On each wheel of a rail trolley, something must keep the wheel's hub and the outer bearing apart on the axle. That is this part. It turns with them, at up to 540 rpm.

From the hub's end face, going outward:
- At 0: the hub, nylon, with a 20 mm bore. Its keyway, 6 mm wide, is open at this face and reaches 12.8 mm from the axis.
- At 3.5 mm: a sealed 6203 bearing. Its inner ring is 24.4 mm across on the outside; seal and outer ring stand still beyond that.
- Through the gap and the bearing: the axle's journal, 17.006 mm in diameter.

An M8 screw in the axle's end clamps bearing, spacer and hub together, so the part carries the whole clamping force. It must not dent the nylon or touch the seal. Expect water and brake dust. 80 a year.

The two faces want different diameters. The nylon needs area: a 32 mm face over the 20 mm bore and its keyway gives 472 mm², so each kilonewton of clamp presses with 2.1 MPa. The bearing allows no more than its 24.4 mm inner ring, as anything wider would rub on the seal.

So the spacer is stepped: 32 mm across for 2.5 mm, then a 23 mm land for the last 1 mm. The step keeps the wide part 1 mm away from the seal.

The screw must not be tightened as if it held steel. The usual 25 N m for M8 pulls about 16 kN and presses with 33 MPa, under which wet nylon creeps and dents. Tighten it to 8 N m, with thread lock: that gives about 5 kN and 11 MPa.

The bore is 17.5 mm, which slides over the journal with 0.25 mm all round; the part has only to space, not to centre. It is turned from 303 stainless bar, which stands the wet, parted off, and ground to its 3.5 mm length, because that length places the bearing.

The part in build123d (millimetres):

```python
"""Wheel spacer."""

from build123d import *

WHEEL_GAP = 3.5
COLLAR_R = 16
BACKING_R = 11.5
WHEEL_SPACER_OUTSIDE, WHEEL_SPACER_BORE = [(BACKING_R, WHEEL_GAP), (BACKING_R, WHEEL_GAP - 1), (COLLAR_R, WHEEL_GAP - 1), (COLLAR_R, 0)], 17.5
outline = WHEEL_SPACER_OUTSIDE + [(WHEEL_SPACER_BORE / 2, 0), (WHEEL_SPACER_BORE / 2, WHEEL_GAP)]

with BuildPart() as part:
    with BuildSketch(Plane.XZ):
        with BuildLine():
            Polyline(*outline, close=True)
        make_face()
    revolve(axis=Axis.Z)

result = part.part
```
